The front edge of a box worn on the back of the hand presses on the wearer's knuckles, and this part softens it. The box is 90 mm wide, its front face lies at x = 37.5 mm from its middle, and its flat underside stands 2 mm above the glove. Behind, a sewn-on holder ends at x = 5. The box is set down 8.3 mm behind its place and slides forward onto this holder. The pull of the glove's lines tips the box forward and presses its front down with about 35 N, in cycles of a few seconds. The part stays on the box when the glove is washed. The workshop needs 30 a year.

Foam is the plain choice for a soft layer, and a flat shape can be cut from sheet without a mould. The thickness is the gap itself, 2 mm, so the box sits level.

The pad is 22 mm long and 87 mm wide, which leaves 1.5 mm to each side of the box, so no foam edge sticks out to catch and peel. Its area of about 1,900 mm² brings 35 N down to a mean of 18 kPa. The knuckles stand proud and take more: 37 kPa if they bear on half of that area. Soft open-cell foam would go flat there, so the sheet must be closed-cell, such as cross-linked polyethylene foam of about 33 kg/m³, which gives by up to about a quarter at that pressure. Centred at x = 25, it ends 1.5 mm behind the box's front face and stays 9 mm clear of the holder. The slide takes 8.3 mm of that, so the pad can't reach further back. The corners are rounded to 5 mm, because square corners of a glued pad lift first.

The model, in CadQuery:

```python
"""Base pad. Its origin is the middle of its underside, which lies on the glove at x = 25 from the box's middle."""

import cadquery as cq

BOX_W = 90
BASE_PAD = (22, BOX_W - 3)
PAD_T, PAD_R = 2, 5

result = (
    cq.Workplane("XY")
    .rect(*BASE_PAD)
    .extrude(PAD_T)
    .edges("|Z")
    .fillet(PAD_R)
)
```
